Design the cutting blade for one of two jaws that sever rose stalks just under the bud. Datum: the jaw's rear end, the plane where the jaws meet, and the underside of the lip that carries the blade.
- The lip is 92 mm long and reaches 32 mm out from the meeting plane, with a 30 mm radius at the front outer corner. The blade may not stand beyond it there. Both jaws' lips stand 0.3 mm back from the meeting plane.
- Three M3 screws from below hold it, 21 mm from the plane, at 14, 48 and 72 mm from the rear.
- The edge lands on a plastic anvil whose face is 1 mm beyond the meeting plane. The face is 6 mm high, and its middle lies 1.5 mm below the lip.
- The cut takes 50 N, 60 mm from the rear end.
- The blade also closes the air channel in the lip from below.
- Wet sap, dew; tea crop.
- 10 needed a year.

The edge must stay keen in wet sap, which calls for a steel that both hardens and resists rust: 420 stainless. It is laser-cut from 1.5 mm sheet and hardened, and only then is the bevel ground, so that the heat can't spoil the edge.

The bevel is 20 degrees and lies on the top face, about 4 mm wide. That puts the edge at the underside, 1.5 mm below the lip, which is the middle of the anvil's face. The jaws can then sit up to 3 mm high or low and still cut.

The plate follows the lip's outline and reaches 1 mm past the meeting plane, just to the anvil's face. Each lip stands 0.3 mm back from that plane, so the edge touches the anvil while the lips are still 0.6 mm apart. The edge runs the full 92 mm, so a stalk is cut wherever it lies. Apart from the screw holes the plate is solid, which closes the channel's floor. The holes are 3.2 mm, close on M3, because they set where the edge stands.

The model, in CadQuery:

```python
"""Blade."""

import math
import cadquery as cq

SHELL = [(-45, 250, 430, 64, 30), (-30, 250, 433, 68, 32), (-14, 250, 433, 68, 32), (0, 250, 428, 63, 30), (10, 250, 417, 52, 25),
         (17, 250, 398, 35, 17), (20, 250, 372, 16, 7)]  # z, from x, to x, width, corner
SHELL_STEP = (326, -24, 338)
LIP_SCREWS = [(x, 21) for x in (352, 386, 410)]
CLOSE_HOLE = 3.2
BLADE_T = 1.5
BLADE_BEVEL = 20
EDGE_Y = 1


def make_blade():
    """Blade and anvil close the air channel from below. x = 338 is the jaw's rear end, y = 0 the plane where the jaws meet,
    and z = 0 the blade's underside; the lip's underside is at z = 1.5."""
    _, _, tip, width, corner = SHELL[0]
    rear = SHELL_STEP[2]
    blade = (
        cq.Workplane("XY", origin=(rear, -width / 2, 0))
        .box(tip - rear, width / 2 + EDGE_Y, BLADE_T, centered=False)
        .edges("|Z and <X and <Y").fillet(3)
        .edges("|Z and >X and <Y").fillet(corner)
    )
    holes = (
        cq.Workplane("XY")
        .pushPoints([(x, -y) for x, y in LIP_SCREWS])
        .circle(CLOSE_HOLE / 2)
        .extrude(BLADE_T)
    )
    bevel = (
        cq.Workplane("YZ", origin=(rear, 0, 0))
        .polyline([(EDGE_Y, 0), (EDGE_Y, BLADE_T), (EDGE_Y - BLADE_T / math.tan(math.radians(BLADE_BEVEL)), BLADE_T)])
        .close()
        .extrude(tip - rear)
    )
    return blade.cut(holes).cut(bevel)


result = make_blade()
```
